- The last layer on a transformer's coil: it holds the outer turns and guards their enamel while the coil is lowered into its core.
- Coil beneath: 94 x 112 mm over its bulged sides, with corners of about 21 mm radius.
- Height: 69.2 mm between two cheeks.
- On the two sides that are 94 mm apart, an insulating sheet lies 49.5 mm from the coil's centre and is slid in after the coil. It must not jam.
- Varnish has to reach the wire through this layer, under vacuum, and is then baked.
- Heat: class B, in still air.
- 6,000 a year.

Varnish must pass through, so a closed film is out. Woven glass cloth tape lets it in, stands the baking and the heat, and becomes a hard shell once soaked.

The coil's side stands 47.2 mm from the centre, which leaves 2.3 mm to the sheet. I give the wrap 0.8 mm all round. The tape is wound in overlapping turns, and the slanting laps stand another 0.25 mm proud. At the worst place the wrap therefore reaches 48.2 mm, and 1.3 mm remain for the sheet to slide in and for a coil wound a little loose.

It covers the full 69.2 mm between the cheeks, so no turn at either end is left bare to be scraped by the core. The tape needs no shaping of its own: it follows the coil's round corners and bulged faces as it is wound.

CAD program (FreeCAD, mm):

```python
"""Outer wrap."""

import FreeCAD as App
import Part
from FreeCAD import Vector

BOBBIN_L = 74
CHEEK_W = 98
CHEEK_D = 129
CHEEK_T = 2.4
TUBE_X = 27.3
TUBE_Y = 35.3
TUBE_R = 2.5
PRIMARY_WIRE = 0.8
SECONDARY_WIRE = 1.25
PRIMARY_LAYERS, SECONDARY_LAYERS = 10, 6  # of 67 and 44 turns; even numbers, so that both end at the top
ENAMEL, LAYER_FILM, BARRIER_T = 0.08, 0.05, 0.5
PRIMARY_BUILD = PRIMARY_LAYERS * (PRIMARY_WIRE + ENAMEL + LAYER_FILM)
BARRIER_BUILD = PRIMARY_BUILD + BARRIER_T
COIL_BUILD = BARRIER_BUILD + SECONDARY_LAYERS * (SECONDARY_WIRE + ENAMEL + LAYER_FILM)
SIDE_BULGE, FRONT_BULGE = 0.1, 0.15
COIL_H = BOBBIN_L - 2 * CHEEK_T
WRAP_T, LAP_T = 0.8, 0.25
LAPS = [((6.5, 8), (25, 34)), ((-30, -31), (5, -2))]  # lower and upper edge of each lap, at left and right


def polygon(*points):
    """Face in the XZ plane, at the front of the cheeks."""
    corners = [Vector(x, -CHEEK_D / 2, z) for x, z in points]
    return Part.Face(Part.makePolygon(corners + corners[:1]))


def coil_outline(build, extra=0):
    """Outline of the coil when it is wound to a build, plus an even layer."""
    x, y = TUBE_X - TUBE_R, TUBE_Y - TUBE_R
    edges = []
    for s in (1, -1):
        side = Part.Arc(Vector(s * x, -s * y, 0), Vector(s * (x + SIDE_BULGE * build), 0, 0), Vector(s * x, s * y, 0))
        front = Part.Arc(Vector(s * x, s * y, 0), Vector(0, s * (y + FRONT_BULGE * build), 0), Vector(-s * x, s * y, 0))
        edges += [side.toShape(), front.toShape()]
    return Part.Face(Part.Wire(edges)).makeOffset2D(TUBE_R + build + extra)


def coil_block(outline, height):
    """Solid block with a coil outline, centred on the XY plane."""
    return outline.translated(Vector(0, 0, -height / 2)).extrude(Vector(0, 0, height))


wrap = coil_block(coil_outline(COIL_BUILD, WRAP_T), COIL_H)
lap_block = coil_block(coil_outline(COIL_BUILD, WRAP_T + LAP_T), COIL_H)
for lower, upper in LAPS:
    band = polygon((-CHEEK_W / 2, lower[0]), (CHEEK_W / 2, lower[1]), (CHEEK_W / 2, upper[1]), (-CHEEK_W / 2, upper[0]))
    wrap = wrap.fuse(lap_block.common(band.extrude(Vector(0, CHEEK_D, 0))))
wrap = wrap.cut(coil_block(coil_outline(COIL_BUILD), COIL_H))

result = wrap.removeSplitter()
Part.show(result)
```
